- Outer skin of the door through which customers reach their shopping.
- It closes an opening in a flat, 3 mm thick ASA body side and lies flush with it.
- Measured from the hinge pin's upright axis: the opening's front edge is 20 mm ahead and its rear edge 480 mm behind; the side's outer face is 11 mm outboard.
- Upward from the lower shell's rim, which bounds the opening below, its top edge is at 375 mm. Its upper corners have 8 mm radius.
- The door swings out by 100 degrees.
- A 25 mm foam core and the hinge leaves are bonded behind it and stiffen it.
- An aluminium frame carries the hinges. The body side is screwed to it at the tail, 692 mm behind the pin, and can slide a little elsewhere.
- Sun, rain, hands.
- 50 a year.

The same 3 mm ASA as the side around it gives the same colour, ageing and growth in the sun. The face is flat and the core behind makes it stiff, so it needs no forming, and a router cuts it from sheet. A laser would melt and brown the edges, and its fumes can hold hydrogen cyanide. Fingers pull the door by its edge, so the cut edges are chamfered by 0.3 mm; they are drawn square.

The gap comes from the hinge. The door's front edge lies ahead of the pin and swings inward as the door opens. With a gap of 1.8 mm its outer corner would start 18.2 mm ahead of the pin and 11 outboard. By the time it had passed the side's inner face it would have moved to 19.7 mm, and the opening's edge is at 20.

That door would jam in frost. ASA shrinks by about 0.07 mm per metre and degree more than the aluminium frame. The opening's front edge is 712 mm from where the side is screwed down, so 40 degrees of cooling bring it up to 2 mm nearer the pin, to 18 mm. So the front gap is 4 mm. The corner starts 16 mm ahead of the pin and passes the inner face at 17.7, which leaves 0.3 mm in frost, and the chamfer adds 0.2. A wider gap would bare the ends of the hinge leaves, which also reach 16 mm ahead of the pin.

In strong sun, at 40 degrees of warming, the door's rear edge grows 1.3 mm away from the pin and the opening's rear edge comes 0.6 mm toward it. Together they would close a gap of 1.8 mm, so the rear gap is 2.5 mm, of which 0.6 stays open.

I keep 1.8 mm at the top and 1.5 mm above the lower shell, so the joint isn't even all round. That makes the skin 493.5 x 371.7 mm. Its corners have 6 mm radius, close to those of the opening.

The model, in build123d:

```python
"""Locker door. x is outboard, y rearward and z up.

The hinge pin's axis is at x = 289, y = -495, and the lower shell's rim at z = 485.
"""

import math
from build123d import *

LEFT = 1
HALF_WIDTH = 300
SEAM = 485
SKIN = 3
SEAM_GAP = 1.5
HATCH = (-50, 150, SEAM, 860)  # y from, y to, z from, z to
DOOR = (-515, -15, SEAM, 860)
DOOR_GAP = 1.8
FRONT_GAP, REAR_GAP = 4, 2.5  # of the locker door: frost brings the opening's front edge 2 nearer the hinge pin, and sun takes 1.9 at the rear


def outline(corners):
    """A face through corners (u, v) or (u, v, radius)."""
    area = sum(a[0] * b[1] - b[0] * a[1] for a, b in zip(corners, [*corners[1:], corners[0]]))
    corners = list(corners if area > 0 else reversed(corners))
    points, turns = [Vector(*c[:2]) for c in corners], []
    for k, (corner, here) in enumerate(zip(corners, points)):
        if len(corner) < 3 or not corner[2]:
            turns.append([here])
            continue
        back, on = (points[k - 1] - here).normalized(), (points[(k + 1) % len(points)] - here).normalized()
        half, r = math.radians(back.get_angle(on)) / 2, corner[2]
        turns.append([here + back * r / math.tan(half), here + (back + on).normalized() * (r / math.sin(half) - r), here + on * r / math.tan(half)])
    edges = []
    for turn, following in zip(turns, [*turns[1:], turns[0]]):
        if len(turn) == 3:
            edges.append(Edge.make_three_point_arc(*turn))
        if (following[0] - turn[-1]).length > 1e-6:
            edges.append(Edge.make_line(turn[-1], following[0]))
    return Face(Wire(edges))


def window(u0, u1, v0, v1, r=0):
    return outline([(u0, v0, r), (u1, v0, r), (u1, v1, r), (u0, v1, r)])


def slab(face, z0, z1, plane=Plane.XY):
    """A sketch extruded from z0 to z1 over a plane."""
    with BuildPart(mode=Mode.PRIVATE) as part:
        with BuildSketch(plane.offset(min(z0, z1))):
            add(face)
        extrude(amount=abs(z1 - z0), dir=plane.z_dir)
    return part.part


side = LEFT

y0, y1, z0, z1 = DOOR if side == LEFT else HATCH
front, rear = (FRONT_GAP, REAR_GAP) if side == LEFT else (DOOR_GAP, DOOR_GAP)
with BuildPart() as part:
    # the cut edges are chamfered by 0.3; they are drawn square
    add(slab(window(y0 + front, y1 - rear, z0 + SEAM_GAP, z1 - DOOR_GAP, 6), side * (HALF_WIDTH - SKIN), side * HALF_WIDTH, Plane.YZ))

result = part.part
```
